Behind a robot's cast base sits a connection box. Its rear plate is wider than the base, and we need the walls that close the gap, left and right. They carry the rear plate with its plugs and shed drips; they needn't be watertight.

Datum: the base's flat rear face, the robot's middle, and the box's mid-height.
- Base: face 438 mm wide, with M6 threads 180 mm from the middle and 50 mm above and below mid-height.
- Rear plate: 597 mm wide, its inner face 217 mm behind the base. It has 6 mm holes for M5 screws, 276 mm from the middle and 60 mm above and below. Rails along its top and bottom edges stand forward into the box and end 264 mm from the middle; the walls must clear them.
- Floor and lid: 182 mm apart.

The wall must be earthed through its screws. 1,200 boxes a year; a single part for both sides would please the store.

One strip of 3 mm steel with three bends does it. A flange lies on the base's rear face, a slanting leg leads from the base's edge out to the rear plate's, a straight leg runs back, and a 32.5 mm flange, measured from the wall's outside, lies against the plate's inner face and ends 2 mm short of its rails.

All holes lie evenly about mid-height, 50 mm from it at the front and 60 at the rear. Turned upside down, the right wall is therefore the left one, and one part number covers both.

The front flange has 7 mm holes for M6. The rear one has press-in M5 nuts, because nobody can hold a loose nut inside a closed box. The strip is 182 mm wide and fills the height between floor and lid.

DC01 bends easily at an inside radius of one thickness. It is laser cut, so there are no tools to pay for, and powder coated. Toothed washers under the screws bite through the coat for the earth.

The part in CadQuery (millimetres):

```python
"""Box side, drawn as the right wall.

x runs forward from the robot's first axis, so the base's rear face lies at x = -385; y runs to the left from the robot's middle, and z up from the box's mid-height."""

import cadquery as cq

PRESS_NUTS = {4: (5.5, 7, 3.2), 5: (6.5, 8.5, 4.2), 6: (8, 10, 5.1)}  # hole in the sheet, outside, height
UP = (0, 0, 1)
SKIRT = 18
BASE_REAR, REAR_HALF, BOX_TOP = -385, 219, 200
BOX_REAR = -605
BOX_HALF = 297
BOX_KNEE = -440
SHEET = 3
BOX_HIGH = BOX_TOP - SKIRT
BOX_FLANGE = 31
BOX_SCREW_IN = 21
BOX_SCREW_Y = 180
BOX_SCREW_Z = 50

# the corners of the bent sheet's middle line
line = [
    (BOX_REAR + 1.5 * SHEET, BOX_FLANGE - BOX_HALF),
    (BOX_REAR + 1.5 * SHEET, -BOX_HALF),
    (BOX_KNEE, -BOX_HALF),
    (BASE_REAR - SHEET / 2, -REAR_HALF),
    (BASE_REAR - SHEET / 2, 14 - BOX_SCREW_Y),
]
middle = cq.Wire.makePolygon([cq.Vector(x, y, 0) for x, y in line]).fillet(1.5 * SHEET)

sheet = (
    cq.Workplane(cq.Plane(origin=(*line[0], 0), xDir=UP, normal=(0, -1, 0)))
    .rect(BOX_HIGH, SHEET)
    .sweep(middle)
)

# press-in M5 nuts in the rear flange
nut_holes = (
    cq.Workplane("YZ", origin=(line[0][0], 0, 0))
    .pushPoints([(BOX_SCREW_IN - BOX_HALF, s * (BOX_SCREW_Z + 10)) for s in (1, -1)])
    .circle(PRESS_NUTS[5][0] / 2)
    .extrude(SHEET, both=True)
)

# screw holes in the flange at the base's rear face
screw_holes = (
    cq.Workplane("YZ", origin=(line[-1][0], 0, 0))
    .pushPoints([(-BOX_SCREW_Y, s * BOX_SCREW_Z) for s in (1, -1)])
    .circle(7 / 2)
    .extrude(SHEET, both=True)
)

result = sheet.cut(nut_holes).cut(screw_holes)
```
